A thin steel bowl hangs by its flange in the top plate of a laboratory coater. Liquid spilt on the plate must not run down beside the bowl to the electrics below; this seal stops it. All sizes in mm, from the bowl's axis.
- Flange above: 278 outside, 0.8 thick, stainless.
- Plate below: flat, bore 252.
- Six M4 studs on a 265 circle join the two. On each, a thin nut 7 across flats and the stud's foot keep flange and plate 3.0 apart.
- The lid presses on the flange from above with up to 45 N.
- Isopropanol, ethanol, PGMEA and resist; 15 to 35 °C.
- The flange is thin, so the seal must not push hard.
- 150 a year.

The gap is set by the nuts, so the seal only has to fill it, softly, under a flange of 0.8 mm. Solid rubber would push too hard at a useful squeeze. Closed-cell EPDM sponge yields easily, does not soak, and stands up to alcohols.

I make it 4.5 thick; at 3.0 it is squeezed by a third. A grade of 80 kPa at that squeeze pushes with 0.08 × 10,500 mm² = 840 N, or 140 N at each stud. That is well above the lid's 45 N, which hardly adds to the squeeze.

It fills the whole land, from 252 to 278. Six holes of 8 take the nuts, whose corners (8.1) just press into the sponge, and leave 2.5 of unbroken seal on either side. It is cut flat from sheet by laser, which needs no die for 150 rings.

The part in CadQuery (millimetres):

```python
"""Bowl gasket. Keeps what is spilt on the top plate from running down beside the bowl"""

import cadquery as cq

BOWL_FLANGE_D = 278
BOWL_GASKET_T = 4.5
BOWL_GASKET_HOLE = 8
MOUTH_R = 124
BOWL_STUDS_D, TOP_BORE = 265, 2 * (MOUTH_R + 2)

result = (
    cq.Workplane("XY")
    .circle(BOWL_FLANGE_D / 2)
    .circle(TOP_BORE / 2)
    .polarArray(BOWL_STUDS_D / 2, 0, 360, 6)
    .circle(BOWL_GASKET_HOLE / 2)
    .extrude(BOWL_GASKET_T)
)
```
